The last reducer of a robot arm has six M5 threads, 10 mm deep, on a 27 mm circle, the first at 0°, and a 10 mm pilot bore in the middle. The tool flange in front of it has four M6 holes on a 40 circle at 45° and a 6 mm dowel hole at 90° on the same circle, all open at the back. Screws for both would run into each other, so a piece must go between.

With the reducer's output face as datum, the flange's back lies at 10 mm. The flange is 50 mm across, with a 16 mm pilot bore. A lip seal for a 50 mm shaft sits from 2 to 9 mm and is already in place when this piece comes in from the front. Grease has to get into the reducer through this piece, as nothing else is reachable.

Peak torque is 44 N m, speed 76 rpm. Yearly need: 400.

I separate the two joints: one set of screws pulls this hub to the reducer, another pulls the flange to the hub. It is a 50 mm disc, 10 thick, with a 9.98 spigot behind and a 15.98 boss in front.

Six M5 go in from the front with their heads sunk 5.5 mm, so the flange sits flat over them. At 9.6 kN each they hold 6 × 9.6 × 0.12 × 13.5 = 93 N m. Six M4 threads on a 20 mm radius take the flange, and at 5.8 kN each hold 84. Both are well over 44. The M4 stand 18° to one side of an M5 each, which leaves 1.8 mm between thread and counterbore and keeps clear of the tool's holes and dowel.

The rim is the seal's track. At 0.2 m/s, tempered 42CrMo4 needs only grinding, not hardening. A 30° lead-in at the back lets the rim pass into the seal. A 4 mm hole through the middle, with an M6 thread for a plug, is the grease inlet.

The model, in build123d:

```python
"""Output hub. z runs from the wrist's centre toward the tool; the reducer's output face is at z = 113."""

import math
from typing import NamedTuple
from build123d import *

CUT = Mode.SUBTRACT
WAYS = {"+X": (1, 0, 0), "-X": (-1, 0, 0), "+Y": (0, 1, 0), "-Y": (0, -1, 0), "+Z": (0, 0, 1), "-Z": (0, 0, -1)}
PITCH = {3: 0.5, 4: 0.7, 5: 0.8, 6: 1, 8: 1.25, 10: 1.5, 12: 1.75, 14: 2, 16: 2}
TAP_DRILL = {3: 2.5, 4: 3.3, 5: 4.2, 6: 5, 8: 6.8, 10: 8.5, 12: 10.2, 14: 12, 16: 14}
CLEARANCE = {3: 3.4, 4: 4.5, 5: 5.5, 6: 6.6, 8: 9, 10: 11, 12: 13.5, 14: 15.5, 16: 18}
COUNTERBORE = {4: 8, 5: 10, 6: 11, 8: 15}
EDGE = 0.5
SLIDE = 0.02
SEAL_LEAD = (1.2, 30)
DRILL_POINT = 140


def face(way, x=0, y=0, z=0):
    """The plane through a point that looks along an axis."""
    return Plane((x, y, z), x_dir=WAYS["+Y" if "X" in way else "+X"], z_dir=WAYS[way])


def polar(r, angle):
    return r * math.cos(math.radians(angle)), r * math.sin(math.radians(angle))


def circle_of(count, d, start=0):
    return [polar(d / 2, start + 360 * k / count) for k in range(count)]


def lead_length(width, angle):
    return width / math.tan(math.radians(angle))


def stepped(start, outside, inside=(), edge=EDGE, leads=None):
    """The (r, z) outline of a round piece from its steps (diameter, where it ends), with its corners chamfered. leads: the lead-in at each corner (diameter, z) that a seal passes."""
    def side(steps, way):
        points, z0 = [], start
        for k, (d, z1) in enumerate(steps):
            for z, other, inward in ((z0, steps[k - 1][0] if k else None, 1), (z1, steps[k + 1][0] if k + 1 < len(steps) else None, -1)):
                drop = 9 if other is None else way * (d - other) / 2
                c = 0 if drop <= 0 or not d else drop if drop < edge + 0.3 else edge
                c, angle = (leads or {}).get((d, z), (c, 45))
                points += [(d / 2 - way * c, z), (d / 2, round(z + inward * lead_length(c, angle), 6))][::inward]
            z0 = z1
        return [p for k, p in enumerate(points) if not k or math.dist(p, points[k - 1]) > 1e-6]
    return side(outside, 1) + side(inside or [(0, outside[-1][1])], -1)[::-1]


class Holes(NamedTuple):
    """Like holes in one face. kind: plain, tapped or reamed; sunk: the counterbore's diameter and depth."""
    face: Plane
    spots: list
    d: float
    depth: float
    kind: str = "plain"
    through: bool = True
    sunk: tuple = (0, 0)

    @property
    def drill(self):
        return {"plain": self.d, "tapped": TAP_DRILL.get(self.d), "reamed": round(self.d - 0.2, 1)}[self.kind]

    @property
    def drill_depth(self):
        return self.depth + (0 if self.through else {"plain": 0, "tapped": 2 * PITCH.get(self.d, 0), "reamed": 1}[self.kind])


def tapped(plane, spots, m, depth, through=False):
    return Holes(plane, spots, m, depth, "tapped", through)


def cleared(plane, spots, m, depth, sunk=0):
    return Holes(plane, spots, CLEARANCE[m], depth, sunk=(COUNTERBORE[m], sunk) if sunk else (0, 0))


class Wave(NamedTuple):
    """A strain-wave unit with its own output bearing, from its output face toward its input."""
    output_d: float
    centre_d: float  # the pilot bore in the output face
    hole_d: float
    body_d: float
    pilot_d: float
    flange_d: float
    front: float  # the two faces of the flange
    rear: float
    spigot_d: float
    spigot_t: float
    cup_d: float
    hub_d: float
    hub: tuple  # the two ends of the wave generator
    bore: float
    key: int
    output_bolts: list
    output_screw: int
    output_depth: float
    case_bolts: list
    case_screw: int


WRIST_L = 134
WAVE_6 = Wave(49.5, 10, 7, 62, 63, 79, 29, 37, 48, 2, 43, 18, (24.3, 45), 10, 3, circle_of(6, 27), 5, 10, circle_of(8, 71, 22.5), 4)  # CSG-17-2UH
LIP_SEALS = {"tube": (50, 68, 8), "nose": (95, 110, 10), "lid": (40, 52, 7), "guide": (22, 28, 4), "gear": (18, 28, 6), "flange": (50, 62, 7)}
OUT_6 = 113
FLANGE_BACK, HUB_BOSS_D, HUB_SUNK, FLANGE_SCREWS = WRIST_L - 11, 16, (9, 5.5), [polar(20, angle) for angle in (18, 162, 198, 258, 282, 342)]
OUTPUT_HUB = stepped(OUT_6 - 3, [(WAVE_6.centre_d - SLIDE, OUT_6), (LIP_SEALS["flange"][0], FLANGE_BACK), (HUB_BOSS_D - SLIDE, FLANGE_BACK + 4)], leads={(LIP_SEALS["flange"][0], OUT_6): SEAL_LEAD})
OUTPUT_HUB_HOLES = {
    "output": cleared(face("+Z", z=FLANGE_BACK), WAVE_6.output_bolts, WAVE_6.output_screw, FLANGE_BACK - OUT_6)._replace(sunk=HUB_SUNK),
    "flange": tapped(face("+Z", z=FLANGE_BACK), FLANGE_SCREWS, 4, FLANGE_BACK - OUT_6, True),
    "grease": tapped(face("+Z", z=FLANGE_BACK + 4), [(0, 0)], 6, 8),
    "grease way": Holes(face("+Z", z=FLANGE_BACK + 4), [(0, 0)], 4, FLANGE_BACK - OUT_6 + 7),
}


def outline(points, plane=Plane.XY):
    """A sketch of a polygon; a point's third number rounds that corner."""
    with BuildSketch(plane) as sketch:
        Polygon(*[p[:2] for p in points], align=None)
        for r in sorted({p[2] for p in points if len(p) > 2 and p[2]}):
            fillet([v for v in sketch.vertices() if any(p[2:] == (r,) and math.dist(p[:2], (v.X, v.Y)) < 1e-6 for p in points)], r)
    return sketch.sketch


def turned(points, plane=Plane.XY, mode=Mode.ADD):
    """Revolves an outline of (r, z) about the plane's normal."""
    revolve(outline(points, Plane(plane.origin, x_dir=plane.x_dir, z_dir=-plane.y_dir)), Axis(plane.origin, plane.z_dir), mode=mode)


def drilled(*patterns):
    """Cuts patterns of holes; a blind one ends in the drill's point."""
    for h in patterns:
        top = [(h.sunk[0] / 2, 0), (h.sunk[0] / 2, -h.sunk[1]), (h.d / 2, -h.sunk[1])] if h.sunk[0] else [(h.d / 2, 0)]
        point = h.drill / 2 / math.tan(math.radians(DRILL_POINT / 2))
        end = [(0, -h.depth)] if h.through else [(h.drill / 2, -h.depth), (h.drill / 2, -h.drill_depth)] * (h.kind != "plain") + [(0, -h.drill_depth - point)]
        with BuildPart() as hole:
            turned([(0, 0), *top, (h.d / 2, -h.depth), *end])
        with Locations(*[h.face.location * Pos(*p) for p in h.spots]):
            add(hole.part, mode=CUT)


def round_piece(profile, *holes):
    with BuildPart() as piece:
        turned(profile)
        drilled(*holes)
    return piece.part


result = round_piece(OUTPUT_HUB, *OUTPUT_HUB_HOLES.values())
```
